Two exhaust tubes of a furnace gas head each end in a KF50 connection to ISO 2861. The furnace supplies the centring ring and the hinged clamp. Design the flange on our side of the joint.

Working from the seal face:

- The standard asks for a 75 mm rim, 3 mm thick at its edge, with a back that slopes at 15° for the clamp. The centring ring enters a recess of 52.2 mm diameter, 2.5 mm deep.
- Our tube is 50.8 mm outside with a 46 mm bore. It has been bent, so its end may be slightly out of round. It stops 3.9 mm behind the seal face and is joined there for good.

Spent gas and silicon dioxide powder pass through at 50 slm, at most 3 mbar below room pressure. The joint is opened for service, so the seal face must stand repeated clamping. Make 240 a year.

Every face here is round about one axis and the seal face must be fine, so the flange is turned from 316L bar.

The rim, the 15° back and the recess follow the standard. I end the slope at a hub of 57 mm, which makes the flange 3 + 9 x tan 15° = 5.4 mm long. Round the socket the hub is 2.9 mm thick, close to the tube's 2.4 mm, so both edges melt evenly in the weld.

The tube stands in a socket of 51.2 mm diameter and 1.5 mm depth. The 0.4 mm of play takes up an end that bending has left slightly oval. A web 1.4 mm thick between socket and recess stops the tube at the right depth and keeps it clear of the centring ring. The web's bore is 46 mm like the tube's, so there is no narrowing to collect powder.

The weld lies at the back of the hub, away from the seal face.

CAD program (build123d, mm):

```python
"""Clamp flange. KF50 socket weld flange; the seal face lies on z = 0."""

from math import radians, tan
from build123d import *

WELD_GAP = 0.4  # across a socket that takes a bent or welded piece
ELBOW_D = 50.8
ELBOW_WALL = 2.4
ELBOW_BORE = ELBOW_D - 2 * ELBOW_WALL
KF_D, KF_RIM, KF_TAPER, KF_RECESS, KF_RECESS_H = 75, 3, 15, 52.2, 2.5  # KF50, ISO 2861
KF_HUB, KF_SOCKET = 57, 1.5
KF_L = KF_RIM + (KF_D - KF_HUB) / 2 * tan(radians(KF_TAPER))

socket = (ELBOW_D + WELD_GAP) / 2
with BuildPart() as flange:
    with BuildSketch(Plane.XZ):
        Polygon((KF_RECESS / 2, 0), (KF_D / 2, 0), (KF_D / 2, KF_RIM), (KF_HUB / 2, KF_L), (socket, KF_L),
                (socket, KF_L - KF_SOCKET), (ELBOW_BORE / 2, KF_L - KF_SOCKET), (ELBOW_BORE / 2, KF_RECESS_H), (KF_RECESS / 2, KF_RECESS_H), align=None)
    revolve(axis=Axis.Z)

result = flange.part
```
